Every customer's tool bolts to this piece, so its threads see constant changes. It turns on a robot's last axis. Measure z from the wrist centre.

The tool face lies at z 90 and follows ISO 9409-1-40-4-M6: 50 mm outside, a 25 mm recess, four M6 on a 40 mm circle and a 6 mm dowel hole.

Behind it is the reducer's output: face at z 79, 50 mm across, with a spigot of 23.96 mm, 1.5 mm high, and eight M3 threads, also on a 40 mm circle, the first at 22.5°. A thin tube for an air line, 11.95 mm outside, comes through the middle. It must turn with your piece and may not stand above the floor of the recess.

At 0° a 4 mm gauge blade, laid radially, sets the axis's zero. Tools weigh 10 kg with moments up to 20 N m across the axis. The drive peaks at 30 N m. 300 a year.

Only 11 mm lie between reducer and tool, and thirteen holes share one 40 mm circle. The walls between neighbours come down to 1.8 mm. With threads in constant use, that calls for tempered 42CrMo4. The piece is turned, then drilled, reamed and tapped from the tool's side.

The M6 holes stand at 45° and are tapped through all 11 mm. The dowel hole is at −90°, 7 mm deep, midway between two screws.

The M3 heads are sunk 4 mm, so they end 1 mm under the tool face. At 30 N m each screw passes 30 / 0.020 / 8 = 188 N by friction, which at 0.15 needs 1.25 kN of preload. Tightened to 2 N m, an M3 of class 12.9 gives about 3.3 kN.

A 24 mm recess at the back centres the piece on the spigot. The air tube is bonded in a 12.1 mm bore and ends flush with the floor of the 25 mm recess, 6.5 mm down. A 4 mm groove in the rim takes the blade.

The model, in OpenSCAD:

```openscad
// Tool flange.

$fn = 96;

WRIST_LENGTH = 90;
LEAD_IN = 0.5;
CLEARANCE = 3.4;  // M3
COUNTERBORE = 6;  // M3
ZERO_GROOVE = 4;

J6_OUTPUT_FACE = 79;
J6_SPIGOT = 24;
// ISO 9409-1-40-4-M6
FLANGE_D = 50;
FLANGE_RECESS = 25;
RECESS_DEPTH = 6.5;
FLANGE_CIRCLE = 40;
FLANGE_THREAD = 6;
FLANGE_GRIP = 7;  // from the output face to under the screw heads
PIN_D = 6;
PIN_DEPTH = 7;
GROOVE_DEPTH = 4;
J6_SLEEVE_D = 12;

eps = 0.01;

module circle_of(diameter, count, first = 0) {
    for (k = [0 : count - 1])
        rotate([0, 0, first + 360 * k / count])
            translate([diameter / 2, 0, 0])
                children();
}

module rounded_box(x0, x1, y0, y1, r) {
    offset(r = r)
        translate([x0 + r, y0 + r])
            square([x1 - x0 - 2 * r, y1 - y0 - 2 * r]);
}

// A clearance hole, counterbored down to the head's seat.
module cleared() {
    translate([0, 0, J6_OUTPUT_FACE - eps])
        cylinder(h = WRIST_LENGTH - J6_OUTPUT_FACE + 2 * eps, d = CLEARANCE);
    translate([0, 0, J6_OUTPUT_FACE + FLANGE_GRIP])
        cylinder(h = WRIST_LENGTH - J6_OUTPUT_FACE - FLANGE_GRIP + eps, d = COUNTERBORE);
}

module tapped() {
    translate([0, 0, J6_OUTPUT_FACE - eps])
        cylinder(h = WRIST_LENGTH - J6_OUTPUT_FACE + 2 * eps, d = FLANGE_THREAD);
}

// A flat-bottomed bore with a lead-in, under its mouth.
module bore(d, depth) {
    r = d / 2;
    rotate_extrude()
        polygon([
            [0, -depth], [r, -depth], [r, -LEAD_IN],
            [r + LEAD_IN, 0], [r + LEAD_IN, eps], [0, eps]
        ]);
}

// One of an axis's two grooves, which take one gauge blade when the axis stands at zero.
module zero_groove(start, end, depth) {
    half = ZERO_GROOVE / 2;
    linear_extrude(height = depth + eps)
        rounded_box(start, end, -half, half, half - 0.1);
}

module flange_blank() {
    z0 = J6_OUTPUT_FACE;
    z1 = WRIST_LENGTH;
    r = FLANGE_D / 2;
    c = LEAD_IN;
    seat = J6_SPIGOT / 2;
    bore = J6_SLEEVE_D / 2 + 0.05;
    recess = FLANGE_RECESS / 2;
    floor_z = WRIST_LENGTH - RECESS_DEPTH;

    rotate_extrude()
        polygon([
            // outside
            [r - c, z0], [r, z0 + c], [r, z1 - 1], [r - 1, z1],
            // inside
            [recess + c, z1], [recess, z1 - c], [recess, floor_z], [bore, floor_z],
            [bore, z0 + 2], [seat, z0 + 2], [seat, z0 + c], [seat + c, z0]
        ]);
}

module flange() {
    difference() {
        flange_blank();

        circle_of(FLANGE_CIRCLE, 8, 22.5) cleared();
        circle_of(FLANGE_CIRCLE, 4, 45) tapped();
        translate([0, -FLANGE_CIRCLE / 2, WRIST_LENGTH])
            bore(PIN_D, PIN_DEPTH);
        translate([0, 0, WRIST_LENGTH - GROOVE_DEPTH])
            zero_groove(FLANGE_D / 2 - 3.5, FLANGE_D / 2 + 3, GROOVE_DEPTH);
    }
}

flange();
```
